One shaft joins a chain sprocket to two auger drums and carries the auger's right end. Up to 440 N m enters at the sprocket, and either drum may take all of it. A separate bearing takes the chain's pull. It runs at 100 r/min in gritty water, to 20 m deep.

Distances are in mm inward from the inner face of the end bearing:

- Bearing 6007: bore 35, 14 wide, lying outward of the datum. The housing's floor is 14.3 outward of the datum.
- Two lip seals for a 38 mm shaft: 2.6 to 16.6.
- Pressed plastic collar, bore 38.0: 18 to 33.
- Short drum's hubs, bore 38.4: 34 to 94 and 123 to 183, with M12 cross bolts at 69 and 148.
- Sprocket sleeve, bore 38.2: 184 to 273, cross bolt at 253.
- Long drum's hub, bore 38.4: 276 to 336, cross bolt at 311.

All bolts are parallel. Quantity: 60 a year.

Seal lips with grit under them cut a soft shaft, and water rusts a plain one. Stainless 420 answers both, because it can be hardened where the lips run.

The shaft is turned from 38.1 mm bar, which keeps its full diameter under the hubs and the sleeve. Only the outer end is machined down. From 2 to 18.5 mm inside the bearing, the shaft is hardened and ground to 38 mm, which covers both seals. The journal is ground with it to 35.01 mm for a firm fit, and is 15.5 mm long. The bearing sits on the outer 13.5 mm, so the journal ends short of the housing's floor.

The shoulder that passes the auger's end thrust to the bearing is too low to bear on it directly. Its chamfer leaves a flat only up to 37 mm diameter, where the bearing's rounded corner has barely ended; a 6007 asks for 39.6 mm. So the shoulder stands 2 mm inward of the bearing, and a hardened ring of 35 mm bore, 42 mm outside and 2 mm thick fills the gap. The ring goes on before the bearing, and ends 0.6 mm short of the first seal.

Four 12.2 mm cross holes take the bolts, all drilled in one direction. They are the weak sections. There 440 N m gives about 440,000 / 7,900 = 56 MPa of nominal shear, which is modest for this steel.

The overall length is 349.5 mm, so the inner end finishes flush with the long drum's hub. A 1.5 mm chamfer there leads it into the bores.

The part in FreeCAD (millimetres):

```python
"""Auger drive shaft.

z = 0 is its outer end; the bearing's inner face, from which the brief measures, is at z = -13.5.
LONG_DRUM, SHORT_DRUM, SHAFT_END, JOURNAL and SLEEVE_BOLT are places measured from the middle of the auger head, where that face is at 448.
"""

import FreeCAD as App
import Part
from FreeCAD import Vector

X = Vector(1, 0, 0)
Z = Vector(0, 0, 1)
LONG_DRUM = (-414, 172)
SHORT_DRUM = (265, 414)
CROSS_AT = 35
SHAFT_D, SHAFT_END, JOURNAL, PLUG_L, SEAL_LAND = 38.1, 461.5, 448, 60, 32
SLEEVE_BOLT = 195
RING_T = 2  # a hardened ring, 35 x 42, between shoulder and bearing


def chamfered(shape, d, z, size):
    """The shape with its round edge of diameter d at height z cut off."""
    edges = [
        e for e in shape.Edges
        if isinstance(e.Curve, Part.Circle)
        and abs(e.Curve.Radius - d / 2) < 1e-3
        and abs(e.CenterOfMass.z - z) < 1e-3
    ]
    return shape.makeChamfer(size, edges)


def rod(d, length, start=Vector(0, 0, 0), way=Z):
    return Part.makeCylinder(d / 2, length, start, way)


def auger_shaft(start, bolts):
    """From the outer end inward along -z. The seals' land is hardened, and ground with the journal, 35 k5."""
    length, journal = SHAFT_END - start, SHAFT_END - JOURNAL + RING_T
    body = rod(SHAFT_D, length - SEAL_LAND, Vector(0, 0, -length))
    land = rod(38, SEAL_LAND - journal, Vector(0, 0, -SEAL_LAND))
    seat = rod(35.01, journal, Vector(0, 0, -journal))
    part = body.fuse(land).fuse(seat).removeSplitter()
    part = chamfered(part, SHAFT_D, -length, 1.5)
    part = chamfered(part, 38, -journal, 0.5)
    part = chamfered(part, 35.01, 0, 1)
    for x in bolts:
        part = part.cut(rod(12.2, 40, Vector(-20, 0, x - SHAFT_END), X))
    return part


DRIVE_SHAFT_START = LONG_DRUM[1] - PLUG_L
DRIVE_SHAFT_BOLTS = (LONG_DRUM[1] - CROSS_AT, SLEEVE_BOLT, SHORT_DRUM[0] + CROSS_AT, SHORT_DRUM[1] - CROSS_AT)

result = auger_shaft(DRIVE_SHAFT_START, DRIVE_SHAFT_BOLTS)
Part.show(result)
```
